We need the body that holds a servo motor's stator and helps to shed 90 W without a fan. Distances run back from the motor's mounting face; right is as seen from the shaft end.
- End shields meet it at 17.5 and 88.5. Spigots: 121.04 in front, 122.04 behind, 4.5 long. M6 screws, up to 14 deep, on a 136 circle, 34° above the left and every 90°.
- Stator: steel, 122.18 outside, from 30 to 76. It may not slip at 14.3 N m and 130 °C. A 4 mm pin from above, at 69 and 7.5 right, clocks it.
- Four M8 bolts with 16 mm washers, on a 145 circle at 45°, must be reachable past the outside.
- A connector box stands on top, 65 above the axis, centred at 69: M3 screws 25 apart across, 12 along; M4 earth screw at 58, 3.25 right. Three leads, spread over 18, rise between 76 and 84.

Outside at most 130 square. 30,000 a year.

One section runs the whole length, so I extrude it in 6063-T6, saw it to 71 mm and bore it. The alloy also conducts heat well.

The bolts need open corners, which makes the section a cross with arms 85 mm wide. An 8.5 mm radius in each inner corner leaves 2.6 mm to the bore; a sharp corner would cut into it. Each arm is thickest towards its two edges, and there I put the cooling grooves, 4 mm deep.

The stator is shrunk into a 122 mm bore. Its 0.18 mm of interference lasts to 0.18 / (122 × 11.5e-6) = 128 K above room temperature. In front the bore narrows to 121, and the step stops the stack at the right depth. The shrunk stack opens both ends by an estimated 0.07 mm, so the spigots slide in.

The leads get a slot of 20 × 6 mm. It and the small holes all lie under the connector box, which seals them. The thin corners take the most strain from the shrinking and need checking.

CAD program (CadQuery, mm):

```python
"""Housing. z runs back from its front end, which lies 17.5 behind the motor's mounting face; y is up, and x points left as seen from the shaft end."""

import math
import cadquery as cq

FLANGE = 130
ARM, ARM_R, RECESS_R = 85, 4, 8.5
HOUSING_Z, HOUSING_L = 17.5, 71
GROOVES, GROOVE_W = (28.3, 33.7), 3.5  # cooling grooves, each side of an arm's middle
GROOVE_DEPTH = 4
TIE_PCD = 136
TIE_ANGLE = 34
TIE_THREAD = 16
FRONT_BORE, REAR_BORE = 121, 122  # the stator stops on the step between them
WINDOW_Z, WINDOW_W, WINDOW_L = 80, 20, 6  # lead window
LEAD_IN = 0.5
PEDESTAL_Z = 69
PEDESTAL_SCREWS = (25, 12)  # four M3 inside, across and along
EARTH_AT = (3.25, 58)
STACK_Z = 30
PIN_AT = (7.5, 69)
PIN_D = 4


def polar(r, angle):
    return r * math.cos(math.radians(angle)), r * math.sin(math.radians(angle))


def ring_of(pcd, count, start=0):
    return [polar(pcd / 2, start + 360 * k / count) for k in range(count)]


def square_of(across, along):
    return [(i * across / 2, j * along / 2) for i, j in ((1, 1), (-1, 1), (-1, -1), (1, -1))]


def lean(height, angle):
    return height * math.tan(math.radians(angle))


def round_piece(points):
    """A solid turned about z from its half section, through corners (r, z)."""
    return cq.Workplane("XZ").polyline(points).close().revolve(360, (0, 0, 0), (0, 1, 0))


def tapped(d, pitch, depth):
    """The room of a blind tapped hole, from z = 0 down: the thread, then the rest of the tap drill and its point."""
    r, end = (d - pitch) / 2, -depth - 1.6 * pitch
    return round_piece([(0, 0), (d / 2, 0), (d / 2, -depth), (r, -depth), (r, end), (0, end - lean(r, 20))])


def corner_at(out, *asides):
    """Picks the edges that lie this far out along an arm, and this far to either side of its middle."""
    def picks(edge):
        c = edge.Center()
        aside, reach = sorted((abs(c.x), abs(c.y)))
        return abs(reach - out) < 0.01 and any(abs(aside - a) < 0.01 for a in asides)
    return picks


def cross():
    """The body, with its cooling grooves."""
    half, arm = FLANGE / 2, ARM / 2
    groove_sides = [at + side * GROOVE_W / 2 for at in GROOVES for side in (-1, 1)]
    grooves = (
        cq.Workplane("XY")
        .pushPoints([(i * half, j * at) for i in (-1, 1) for j in (-1, 1) for at in GROOVES])
        .rect(2 * GROOVE_DEPTH, GROOVE_W)
        .extrude(HOUSING_L)
    )
    return (
        cq.Workplane("XY")
        .rect(FLANGE, ARM)
        .extrude(HOUSING_L)
        .union(cq.Workplane("XY").rect(ARM, FLANGE).extrude(HOUSING_L))
        .edges("|Z").filter(corner_at(arm, arm)).fillet(RECESS_R)
        .edges("|Z").filter(corner_at(half, arm)).fillet(ARM_R)
        .cut(grooves)
        .cut(grooves.rotate((0, 0, 0), (0, 0, 1), 90))
        .edges("|Z").filter(corner_at(half - GROOVE_DEPTH, *groove_sides)).fillet(1.5)
        .edges("|Z").filter(corner_at(half, *groove_sides)).fillet(0.5)
    )


def inside_of(line, way):
    return round_piece([*line, (0, line[-1][1]), (0, line[0][1] + way), (line[0][0], line[0][1] + way)])


TIES = ring_of(TIE_PCD, 4, TIE_ANGLE)
FLOOR_SCREWS = square_of(*PEDESTAL_SCREWS)
HOUSING_TOP = cq.Plane(origin=(0, FLANGE / 2, -HOUSING_Z), xDir=(-1, 0, 0), normal=(0, 1, 0))  # x as seen from the front, y from the mounting face
STATOR_SEAT_LINE = [(REAR_BORE / 2 + 1.5 * LEAD_IN, HOUSING_L + 0.5), (REAR_BORE / 2, HOUSING_L - 1), (REAR_BORE / 2, STACK_Z - HOUSING_Z),
                    (FRONT_BORE / 2, STACK_Z - HOUSING_Z)]

housing = cross().cut(inside_of([*STATOR_SEAT_LINE, (FRONT_BORE / 2, 1), (FRONT_BORE / 2 + LEAD_IN, 0)], 1))

rear_tap = tapped(6, 1, TIE_THREAD)
front_tap = rear_tap.rotate((0, 0, 0), (1, 0, 0), 180)
for x, y in TIES:
    housing = housing.cut(front_tap.translate((x, y, 0))).cut(rear_tap.translate((x, y, HOUSING_L)))

# under the connector box: lead window, earth screw, stator pin and four M3
openings = (
    cq.Workplane(HOUSING_TOP)
    .pushPoints([(0, WINDOW_Z)]).slot2D(WINDOW_W, WINDOW_L)
    .pushPoints([EARTH_AT]).circle(4 / 2)
    .pushPoints([PIN_AT]).circle(PIN_D / 2)
    .pushPoints([(x, y + PEDESTAL_Z) for x, y in FLOOR_SCREWS]).circle(3 / 2)
    .extrude(-10)
)
housing = housing.cut(openings)

result = housing
```
